Requirements for a bush in the rear mounting of a robot's gas spring, where a stepped pin passes through two cast ears with a bearing between them:
- The pin is Ø49.98 here, while both ears are bored Ø60 in one pass. The bush fills the difference in one ear.
- Distances along the pin from the bearing's middle: inner ring ends at 11.5, lip seal 60 × 80 × 8 from 16 to 24, ear from 28 to 89, pin's end at 87.
- An M10 screw in the pin's end, with a Ø58 washer, must clamp the bearing's inner ring through the bush.
- The bush goes in from outside, past the fitted seal.
- The spring pushes with up to 43 kN, half of it on this ear. The seal's lip swings slowly on the bush.
- 200 a year.

One sleeve can do three jobs: fill the ear, carry the seal's lip and pass on the clamping force. It therefore reaches from the bearing's ring to the ear's outer face, 77.5 long. The pin ends 2 mm short of that, so the washer presses on the bush and not on the pin.

The bore is 50 and the outside 59.96, which slides into the ear by hand. The ear's half of the load, 21.5 kN over the 59 × 50 mm of pin inside it, presses with 7.3 MPa. Plain C45 takes that without hardening. I turn it from hollow bar, which saves drilling out most of the metal, and blacken it.

The end that enters first has a taper outside, 2 mm deep and 4.5 long (24°), which opens the seal's lip. A lip seal for a 60 shaft wants about Ø56 and 15 to 25° there; a 1 mm chamfer would start at Ø58 and 45°, and could catch the lip or turn it over. The taper's edges are rounded smooth, by 0.3 at the end face and by 1 at the full diameter, which it reaches at 16.2, just inside the seal and short of its lip. The end face that is left still clamps the ring: about 30 kN from the M10, tightened as class 8.8, over Ø54 to Ø55.6 press with some 220 MPa, which C45 stands. The other edges are broken by 0.5.

The model, in CadQuery:

```python
"""Pin bush. z = 0 is the bearing's middle, and the brief's distances run along -z."""

import cadquery as cq

STOCK = 3  # on cast faces that are machined
FIT = 0.04
SPRING_Y = -165
EAR_OUTER = SPRING_Y - 86
PIN_D = 50
PIN_SEAT = 60
EYE_BEARING = (50, 90, 23)

RACE = EYE_BEARING[2] / 2
COLLAR = (PIN_SEAT - FIT) / 2
FORK_END = EAR_OUTER - SPRING_Y - STOCK
LEAD_IN = [(COLLAR, -RACE - 4.5), (COLLAR - 2, -RACE)]  # the taper that opens the seal's lip: its two edges
PIN_BUSH = [(PIN_D / 2, FORK_END), (COLLAR, FORK_END), *LEAD_IN, (PIN_D / 2, -RACE)]

result = (
    cq.Workplane("XZ")
    .polyline(PIN_BUSH)
    .close()
    .revolve(360, (0, 0), (0, 1))
    .faces("<Z")
    .edges()
    .chamfer(0.5)
    .faces(">Z")
    .edges(cq.selectors.RadiusNthSelector(0))
    .chamfer(0.5)
    .edges(cq.selectors.NearestToPointSelector((0, 0, LEAD_IN[0][1])))
    .fillet(1)
    .faces(">Z")
    .edges(cq.selectors.RadiusNthSelector(-1))
    .fillet(0.3)
)
```
